Air-drive housing for a vacuum valve, 300 a year. Datum: middle of the cylinder axis; x along it, y towards the valve, z up.
- Pistons for 40 bores stop at x ±50, stroke 23.6. Rack 15.9.
- Partitions, 22 with M24 x 1, seat at ±33. Plugs, M42 x 1 with 43.4 flanges, seat at ±98; their seals sit at ±87.
- Shaft along y at x 1.5, z 17: gland collar 34 to y 8.5, pinion 32.5 to −11, bearing 26 x 8 beyond, wave washer 1.4, then a 14 mm cam.
- Valve rim 185 x 20, centred at y 103.5, z 17; M6 screws at x ±44. Flanges of 186 cover both rim faces.
- Front, from the shaft: M3 at ±18.5, heights 10.75 and −18.75; M2.5 at ±30, heights 12.5 and −19.5. The tips of the M2 switch screws, which pass through the plates on the M3, reach 1.3 into the front at ±18.5, heights 0.75 and −8.75.

Air at 0.6 MPa from the right plug must also reach behind the left piston. Limits: 225 long, 70 high; keep it light.

Light and airtight means 6061, milled from bar, 200 x 47 x 60. The cylinders, seats and threads are bored from the two ends. The cylinders start at x 50, just past the saddle that sits on the valve's rim. Their outer wall under air pressure is thinnest at the air groove, 2.9 mm, and sees only 0.6 × 20.6 / 2.9 = 4.3 MPa.

The saddle is cut back to 19.5 thick out to a radius of 93.5, so the line's flanges stay clear.

A 3 mm gallery, drilled from the right end along a lower corner, joins two cross drillings from the front, one into each cylinder. Their three mouths take pressed stoppers. The right-hand drilling opens into a shallow groove with ramps, so the piston's ring passes no sharp edge going in. A hole in the floor vents the pinion's room.

The part in CadQuery (millimetres):

```python
"""Housing."""

import cadquery as cq

EDGE = 0.5  # edge chamfer
LEAD, LEAD_L = 0.4, 1  # lead-in for seals and press fits, a side and along
RAMP, RAMP_L = 0.6, 1.5  # the same, where a seal must pass an edge untouched
END_PLAY = 0.3  # between faces that must not clamp
PITCH = {2: 0.4, 2.5: 0.45, 3: 0.5, 4: 0.7, 5: 0.8, 6: 1, 8: 1.25}
CLEAR = {2.5: 2.9, 3: 3.4, 4: 4.5, 5: 5.2, 6: 6.6}
BODY_D, BODY_T, AXIS_Z = 185, 20, 41
OFFSET = 1.5  # shaft beside the bore's centre, so that the disc lifts as it turns
RIM_FLAT = 90
FLANGE_ROOM, NECK_T = 1, 19.5  # saddle and gland are thinner than the body as far out as a flange of 186 reaches
COLLAR_D = 34
COLLAR_T = 5
THRUST_T = 1
CLIP_T = 1
BEARING_W = 8
BEARING_SEAT = 26.02
WAVE_HIGH = 1.4
PINION_L = 17.5
CLIP_AT = RIM_FLAT + COLLAR_T + THRUST_T
PINION_AT = CLIP_AT + CLIP_T
BEARING_AT = PINION_AT + PINION_L
REGISTER_AT, WAVE_SEAT = RIM_FLAT + COLLAR_T + END_PLAY, BEARING_AT + BEARING_W + WAVE_HIGH
HOUSING_L, HOUSING_W, HOUSING_H = 200, 47, 60
CYLINDER_Y, CYLINDER_Z = 103.5, 24
FRONT = CYLINDER_Y + HOUSING_W / 2
RISE = AXIS_Z - CYLINDER_Z
BORE, FLOOR, TUNNEL_D = 40, 50, 17
CHAMBER_D = 33.5  # round the pinion
TIP_ROOM_D, TIP_ROOM_DEEP = 5, 2.5  # for the switch screws' tips, under the plates
RECESS_D, RECESS_DEEP = 43.8, 2
MOUNT_PITCH, MOUNT_SINK_D, MOUNT_SINK = 88, 12, 7.5
WINDOW_D, NOTCH_W, NOTCH_TO = 15, 3.2, 9.5
GALLERY_D, GALLERY_Y, GALLERY_Z, CROSS_X = 3, -18.5, -20, (-53, 83.5)  # takes opening air behind the left piston, its course
CROSS_D, CROSS_DEEP, AIR_GROOVE_W = 2.5, 19.5, 2  # the outer cross drilling opens into a ramped groove, clear of the passing ring
STOPPER_D = 3.5
STOPPER_SEAT = 3.2
BREATHER_D = 2.5  # vents the pinion's room
PARTITION_D = 22
PARTITION_AT = 33
PARTITION_THREAD = 24
PARTITION_THREAD_FROM = 11.5
THREAD_D = 42
THREAD_FROM = 7
THREAD_TO = 12
RUN_OUT = 1.5
UNDERCUT = 0.3
PLUG_SHOULDER = THREAD_TO + RUN_OUT
PLUG_AT = HOUSING_L / 2 - RECESS_DEEP - PLUG_SHOULDER
SWITCH_X = 18.5
SWITCH_DROP = 4
PLATE_PITCH = 29.5
COVER_DROP = 3.5
POST_X = 60
POST_Y = 32
FRONT_TAP = 7.5
SW_PITCH = 9.5  # between the mounting holes
MOUNT_X = -MOUNT_PITCH / 2, MOUNT_PITCH / 2
PLATE_SCREWS = [(i * SWITCH_X, j * PLATE_PITCH / 2 - SWITCH_DROP) for i in (1, -1) for j in (1, -1)]
SWITCH_SCREWS = [(i * SWITCH_X, j * SW_PITCH / 2 - SWITCH_DROP) for i in (1, -1) for j in (1, -1)]
POSTS = [(i * POST_X / 2, j * POST_Y / 2 - COVER_DROP) for i in (1, -1) for j in (1, -1)]
PLUG_RELIEF, PARTITION_RELIEF = PLUG_AT + THREAD_FROM - RUN_OUT, PARTITION_AT + PARTITION_THREAD_FROM - RUN_OUT
CYLINDER_MOUTH = [(PLUG_RELIEF, BORE / 2 + RAMP), (PLUG_RELIEF - RAMP_L, BORE / 2),
                  (CROSS_X[1] + AIR_GROOVE_W / 2 + RAMP_L, BORE / 2), (CROSS_X[1] + AIR_GROOVE_W / 2, BORE / 2 + RAMP),
                  (CROSS_X[1] - AIR_GROOVE_W / 2, BORE / 2 + RAMP), (CROSS_X[1] - AIR_GROOVE_W / 2 - RAMP_L, BORE / 2)]


def drilled(d, depth):
    """Depth of the core hole under a thread."""
    return depth + 1.6 * PITCH[d]


def tapped_hole(places, d, depth):
    return places.cboreHole(d - PITCH[d], d, depth, drilled(d, depth))


def threaded_bore(d, mouth, relief):
    """Place and radius along an inside thread and its relief, going in."""
    return [(mouth, d / 2), (relief + RUN_OUT, d / 2), (relief + RUN_OUT, (d + UNDERCUT) / 2), (relief, (d + UNDERCUT) / 2)]


end = HOUSING_L / 2
front = cq.Workplane("XZ", origin=(0, -HOUSING_W / 2, 0))
shaft = cq.Workplane("XZ", origin=(OFFSET, -HOUSING_W / 2, RISE))

housing = cq.Workplane("XY", origin=(0, 0, -CYLINDER_Z)).box(HOUSING_L, HOUSING_W, HOUSING_H, centered=(True, True, False))

# saddle on the body's rim
housing = housing.cut(
    cq.Workplane("XY", origin=(0, CYLINDER_Y, RISE)).circle(BODY_D / 2).extrude(BODY_T / 2, both=True)
)
for z in (RISE + NECK_T / 2, RISE - NECK_T / 2 - HOUSING_H):
    housing = housing.cut(
        cq.Workplane("XY", origin=(0, CYLINDER_Y, z)).circle(BODY_D / 2 + FLANGE_ROOM).extrude(HOUSING_H)
    )
housing = housing.edges("|Z and (<X or >X)").chamfer(EDGE)
housing = housing.edges("<Z or >Z").chamfer(EDGE)

# tunnel, partition seat, cylinder, thread and recess at both ends
bores = (
    cq.Workplane("XY")
    .polyline([
        (0, 0), (end, 0), (end, RECESS_D / 2), (end - RECESS_DEEP, RECESS_D / 2),
        *threaded_bore(THREAD_D, end - RECESS_DEEP, PLUG_RELIEF),
        *CYLINDER_MOUTH, (FLOOR, BORE / 2), *threaded_bore(PARTITION_THREAD, FLOOR, PARTITION_RELIEF),
        (PARTITION_RELIEF, PARTITION_D / 2 + LEAD), (PARTITION_RELIEF - LEAD_L, PARTITION_D / 2),
        (PARTITION_AT, PARTITION_D / 2), (PARTITION_AT, TUNNEL_D / 2), (0, TUNNEL_D / 2),
    ])
    .close()
    .revolve(360, (0, 0, 0), (1, 0, 0))
    .mirror("YZ", union=True)
)
housing = housing.cut(bores)

for d, to in (COLLAR_D, REGISTER_AT), (CHAMBER_D, BEARING_AT), (BEARING_SEAT, WAVE_SEAT), (WINDOW_D, FRONT):
    housing = housing.cut(
        cq.Workplane("XZ", origin=(OFFSET, CYLINDER_Y - to, RISE)).circle(d / 2).extrude(-HOUSING_W)
    )
lead_in = cq.Solid.makeCone(
    BEARING_SEAT / 2 + EDGE, BEARING_SEAT / 2, EDGE,
    pnt=cq.Vector(OFFSET, CYLINDER_Y - BEARING_AT, RISE), dir=cq.Vector(0, -1, 0),
)
housing = housing.cut(cq.Workplane(obj=lead_in))  # leads the bearing in

housing = (
    housing.copyWorkplane(shaft)
    .pushPoints([(0, NOTCH_TO / 2)])
    .slot2D(NOTCH_TO, NOTCH_W, 90)
    .cutBlind(WAVE_SEAT - FRONT)
)
housing = (
    housing.copyWorkplane(front)
    .pushPoints([(x, RISE) for x in MOUNT_X])
    .cboreHole(CLEAR[6], MOUNT_SINK_D, MOUNT_SINK)
)
for d, places in (3, PLATE_SCREWS), (2.5, POSTS):
    housing = tapped_hole(housing.copyWorkplane(shaft).pushPoints(places), d, FRONT_TAP)
housing = housing.copyWorkplane(shaft).pushPoints(SWITCH_SCREWS).hole(TIP_ROOM_D, TIP_ROOM_DEEP)
housing = (
    housing.copyWorkplane(front)
    .pushPoints([(x, GALLERY_Z) for x in CROSS_X])
    .cboreHole(CROSS_D, STOPPER_D, STOPPER_SEAT, CROSS_DEEP)
)
housing = (
    housing.copyWorkplane(cq.Workplane("YZ", origin=(end, 0, 0)))
    .pushPoints([(GALLERY_Y, GALLERY_Z)])
    .cboreHole(GALLERY_D, STOPPER_D, STOPPER_SEAT, end - CROSS_X[0] + GALLERY_D)
)
housing = housing.cut(
    cq.Workplane("XY", origin=(0, 0, -CYLINDER_Z)).circle(BREATHER_D / 2).extrude(CYLINDER_Z)
)

result = housing
```
